- Holds a fibre-optic sensor beside a robot's tool flange; dealers fit it without drilling the arm.
- Datum: the tool's axis, and the flange's front face at z = 0, z outward.
- Flange: 63 mm in diameter, back to z = −39.5. From z = −31.5 back, a rubber band makes it 64.9 mm.
- A socket stands out on its +y side at z = −23, with a cap 10 mm across that reaches 41 mm from the axis. It must stay reachable.
- Sensor: M6 thread 8.5 mm long with a 12 mm head behind it and a nut 4 mm high. It looks along −x, 65 to 75 mm from the axis on the +y side. Its fibre leaves straight behind it in a wrap 7 mm thick.
- Room: behind z = −5, within 110 mm of the axis.
- Load: its own weight, tugs on the fibre, quick wrist turns.
- 2,500 a year.

The flange offers only a smooth cylinder, so the frame grips it with a split collar, 63 mm bore and 4 mm wall. The split is 15 mm wide and lies on the socket's side, so the 10 mm cap passes between its two legs. An M2.5 screw across the legs draws the collar shut; its nut sits in a hexagonal pocket. A shallow groove round the collar takes a cable tie as a second hold. The tie crosses the split, so the groove lies at z = −32 to −29, where the tie passes at least 1 mm behind the socket's cap, whose rear edge is at z = −28. With the groove 2.75 mm further forward, a 2.5 mm tie would cross 1.5 mm inside the cap's outline, and the cap couldn't go on.

The collar is 22 mm deep for a firm grip. Its last 4 mm is opened to 65.4 mm, to clear the rubber band.

Above it stands an open frame 100 mm wide, with bars 3 to 3.5 mm thick to keep it light. One side bar has a 6.4 mm hole for the sensor, 69.5 mm from the axis; 3.5 mm of bar and the nut fit on its 8.5 mm thread. The bars behind it have 10 mm holes in line for the wrapped fibre.

Cross holes, a nut pocket and the tie's groove would need slides in a mould. Sintered PA12 gives them in one piece without tooling, and is tough enough to clamp.

The model, in CadQuery:

```python
"""Sensor frame. Its own front face is on z = 0 here; fitted, it stands 13 mm behind the flange's front face. The collar is slit between the legs, and a screw across them and a cable tie draw it onto the tool flange."""

import math
import cadquery as cq

FLANGE_STEP = 81.9
CLEAR = {2: 2.4, 2.5: 2.9, 3: 3.4, 4: 4.5, 5: 5.5, 6: 6.6, 8: 9}
SEAM_GAP = 2
SMALL_R = 32  # of barrel and branch
SMALL_OUT = 40.35  # to the barrel's output end
SMALL_BAND = 8  # width of the flat ring, and depth of a seam's socket
TOOL_D = 63
TOOL_LENGTH = FLANGE_STEP - SMALL_OUT - SEAM_GAP
FRAME_FRONT, FRAME_DEEP, FRAME_WIDE, FRAME_TOP, FRAME_LOW, FRAME_BAR = -13, 22, 100, 82, 58, 3.5
FRAME_POST, FRAME_SLOPE, COLLAR_WALL, LEG_GAP, TIE_WIDE, TIE_Z = 16.5, 12.5, 4, 15, 2.5, -18.75  # the tie passes behind the socket's cap
PINCH_Y, PINCH_Z, PINCH_BOSS, LEG_T = 40.1, -17.7, 4, 3
BEAM_Y, BEAM_HOLE, WRAP_HOLE = 69.5, 6.4, 10


def tan(angle):
    return math.tan(math.radians(angle))


def outline(corners):
    """A plate of the frame's depth through corners (u, v); a third number rounds that corner."""
    plate = cq.Workplane("XY").polyline([c[:2] for c in corners]).close().extrude(-FRAME_DEEP)
    for u, v, radius in (c for c in corners if len(c) == 3):
        plate = plate.edges(cq.selectors.NearestToPointSelector((u, v, -FRAME_DEEP / 2))).fillet(radius)
    return plate


def symmetric(corners):
    """The corners of the right half, followed by those of the left."""
    return [*corners, *[(-x, *more) for x, *more in reversed(corners)]]


def ring(bore, outside, low, high):
    return cq.Workplane("XY", origin=(0, 0, low)).circle(outside / 2).circle(bore / 2).extrude(high - low)


def pinch_place(x):
    return cq.Workplane(cq.Plane(origin=(x, PINCH_Y, PINCH_Z), xDir=(0, 0, -1), normal=(1, 0, 0)))


half, collar, inner, top = FRAME_WIDE / 2, TOOL_D / 2 + COLLAR_WALL, FRAME_WIDE / 2 - FRAME_BAR, FRAME_TOP - FRAME_BAR
leg, post = LEG_GAP / 2, FRAME_POST + FRAME_BAR
under = lambda x: FRAME_LOW - (half - x) * tan(FRAME_SLOPE)

# collar, legs and beam
frame = (
    cq.Workplane("XY")
    .circle(collar)
    .extrude(-FRAME_DEEP)
    .union(outline(symmetric([(leg + LEG_T, 0), (leg + LEG_T, under(leg + LEG_T), 8), (half, FRAME_LOW), (half, FRAME_TOP)])))
)
frame = (
    frame.edges("|Z")
    .filter(lambda e: abs(abs(e.Center().x) - leg - LEG_T) < 0.01 and e.Center().y < collar)
    .fillet(5)
)
frame = frame.cut(cq.Workplane("XY").circle(TOOL_D / 2).extrude(-FRAME_DEEP))

# throat between the legs, and a window on either side
throat = [(leg, 0), (leg, under(leg) + 3.2, 10), (FRAME_POST, under(FRAME_POST) + 3.2, 1), (FRAME_POST, top, 1)]
frame = frame.cut(outline(symmetric(throat)))
for side in (-1, 1):
    frame = frame.cut(outline([(side * x, y, 1) for x, y in ((post, under(post) + 3.2), (inner, under(inner) + 3.2), (inner, top), (post, top))]))

# holes along the beam
beam = cq.Workplane("YZ", origin=(-inner, BEAM_Y, -FRAME_DEEP / 2))
frame = frame.cut(beam.circle(WRAP_HOLE / 2).extrude(FRAME_WIDE))
frame = frame.cut(beam.circle(BEAM_HOLE / 2).extrude(-FRAME_BAR))

# pinch screw across the legs, with its nut in the boss
frame = (
    frame.union(pinch_place(leg).circle(4.2).extrude(LEG_T + PINCH_BOSS))
    .cut(pinch_place(leg).circle(CLEAR[2.5] / 2).extrude(1.5 * LEG_GAP, both=True))
    .cut(pinch_place(leg + LEG_T).polygon(6, 2 * 2.6 / math.cos(math.pi / 6)).extrude(2 * PINCH_BOSS))
)

# socket's recess and the cable tie's groove
frame = frame.cut(ring(0.1, 2 * SMALL_R + 1.4, -FRAME_DEEP, SMALL_BAND + 0.5 - TOOL_LENGTH - FRAME_FRONT))
frame = frame.cut(ring(2 * collar - 1, 2 * collar + 2, TIE_Z - 0.25, TIE_Z + TIE_WIDE + 0.25))

result = frame
```
